The mast of an inspection robot is hidden by a tapered, four-sided cover, and this is its front half. Heights count from the cover's lower edge, widths and depths from the mast's axis. At the foot the cover is 204 mm wide and rests on a foam gasket; at 220.5 mm it is 168 mm wide and meets a 2 mm lid, 168 x 158 mm with 5 mm corners. The front face is upright, 79 mm ahead of the axis. The rear half joins it in the plane through the axis, and the seam must not show. Inside, a mast plate of 160 x 150 mm ends level with the top edge. The mast carries the cameras, so the cover bears only the gasket's squeeze and a hand's push. It stands in sun and rain. 100 a year.

With no camera load to carry, the cover needs only enough sheet to stay flat and to weld cleanly, so I take 2 mm 5052 to match the lid. That leaves 2 mm between its inside and the mast plate at the top, sides and front alike.

The cover is split because a closed four-sided tube would wrap round the press brake's punch at the last bend. A half has two bends and comes off freely. Its sides lean in by 18 mm over 220.5 mm, about 4.7°, while the front stays upright, so the bend lines run at a slant and the flat blank is laser-cut to suit.

The outside radius of 5 mm carries on the lid's corners. Both side walls end in the plane of the mast's axis, where the two halves butt. That weld lies on flat faces, so it can be dressed flush before powder coating.

The part in build123d (millimetres):

```python
"""Pedestal front. z counts from the ground, so the cover's lower edge is at 395.5; the front faces -y."""

from build123d import *

PAN_Z = 618  # top of the pedestal
FOOT_TOP = 392
THICK_FOAM_SET = 3.5
PEDESTAL_T, PEDESTAL_R, PEDESTAL_LOW = 2, 5, FOOT_TOP + THICK_FOAM_SET
PEDESTAL_FOOT_X, PEDESTAL_TOP_X, PEDESTAL_Y, PEDESTAL_HEEL = 102, 84, 79, 112
LID_Z = PAN_Z - PEDESTAL_T
keep = Keep.TOP

with BuildPart() as mast:
    with BuildSketch(Plane.XY.offset(PEDESTAL_LOW)):
        with Locations((0, -PEDESTAL_Y)):
            Rectangle(2 * PEDESTAL_FOOT_X, PEDESTAL_Y + PEDESTAL_HEEL, align=(Align.CENTER, Align.MIN))
    with BuildSketch(Plane.XY.offset(LID_Z)):
        Rectangle(2 * PEDESTAL_TOP_X, 2 * PEDESTAL_Y)
    loft(ruled=True)
    fillet([e for e in mast.edges() if e.bounding_box().size.Z > 1], PEDESTAL_R)
    split(bisect_by=Plane.XZ, keep=keep)
outside = [f for f in mast.faces() if abs(f.normal_at().Z) < 0.9 and abs(f.center().Y) > 1]
with BuildPart() as half:
    add(Solid.thicken(Shell(outside), -PEDESTAL_T))

result = half.part
```
